The beam of our shear hangs on a fixed pivot pin. An eccentric sleeve turns on the pin, and a roller bearing sits on the sleeve. We need the part that keeps sleeve and bearing from working off the pin's free end.

Take that end as datum. It is 70 mm across, solid for 26 mm, and may be drilled and tapped. The sleeve and the bearing's inner ring both stop 0.3 mm short of it, and that play must remain. The inner ring's flat face lies between 103 and 116 mm diameter, centred 1.17 mm off the pin's axis, and the offset swings through 40°. Whatever lies outside the ring moves with the beam and must not be touched. There is 29 mm of free depth beyond the pin.

The cutting load is radial and goes into the pin. No side thrust has been specified, so tell us what your part would stand. It lives among oil and scale. One per machine, 500 machines a year.

A flat disc on the pin's end does the whole job. The pin stands 0.3 mm proud of sleeve and bearing, so the disc clamps against the pin and the play remains without shims.

The diameter follows from the offset ring. At 110 mm, the disc overlaps the ring's face by at least 2.3 mm on the short side. On the opposite side it stays 1.8 mm inside the ring's outer edge, so it never touches anything that moves with the beam.

It is cut by laser from 10 mm S235 with its holes, and zinced. Side thrust would bend it between ring and screws. For each 10 kN, that is 10 kN × (53 − 21) mm / π over 1,680 mm³, or about 60 MPa. S235 yields at 235 MPa, so with a safety of two the disc would stand about 19 kN, spread round the ring. That is 6.3 kN for each screw, and an M8 of grade 8.8 yields at about 23 kN.

Three 9 mm holes on a 42 mm circle take M8 screws, whose heads stand over the pin's solid end. With the heads the depth is 18 mm of the 29 available, so no counterbores are needed.

The model, in build123d:

```python
"""Keeper plate."""

from build123d import *

SCREW_HOLE = 9
SCREWS = 3
BOLT_START = 30
KEEPER_D, KEEPER_T, KEEPER_CIRCLE = 110, 10, 42


def polar(radius, *angles):
    return [Vector(radius, 0).rotate(Axis.Z, angle) for angle in angles]


def bolt_circle(diameter):
    return polar(diameter / 2, *range(BOLT_START, 360, 360 // SCREWS))


KEEPER_BOLTS = bolt_circle(KEEPER_CIRCLE)

with BuildPart() as keeper:
    with BuildSketch():
        Circle(KEEPER_D / 2)
    extrude(amount=KEEPER_T)
    with Locations(KEEPER_BOLTS):
        Hole(SCREW_HOLE / 2)

result = keeper.part
```
